A fan module slides into a metal bay, and the gap above and below its front must be closed against air and radio leakage. You have a flat steel flange, 47.1 long across the module, with a clear strip from 1.5 to 7 mm behind the front face. The gap to the bay is 0.55, and play takes it from 0.4 to 0.7. The module slides in and out at right angles to the strip, by hand, so the seal must not peel or add much force. It must conduct from flange to bay. Air is at 60 °C. Each module has one above and one below: 200,000 a year.

A seal that both conducts and gives way suggests foam wrapped in conductive fabric, stuck on with conductive tape. It is made as a continuous profile and cut to 47 long, so it spans the flange.

The section is half an ellipse, 4 wide and 1 high. At the nominal gap it is squeezed by 45%, and over the play by 30 to 60%, so it always touches and never goes solid. The low edges matter for the sliding: the bay's edge meets a slope and presses the strip down, where a square section would be pushed off its tape. At 4 wide it fits the clear strip with room for placing by hand. Its share of the insertion force is to be tested.

CAD program (OpenSCAD, mm):

```openscad
// Gasket.

$fn = 96;

GASKET_W = 4;
GASKET_H = 1;
GASKET_L = 47;

length = GASKET_L;

module gasket_section() {
    polygon([
        for (i = [0 : $fn / 2])
            let (a = i * 360 / $fn)
            [GASKET_W / 2 * cos(a), GASKET_H * sin(a)]
    ]);
}

module gasket() {
    linear_extrude(height = length, center = true)
        gasket_section();
}

gasket();
```
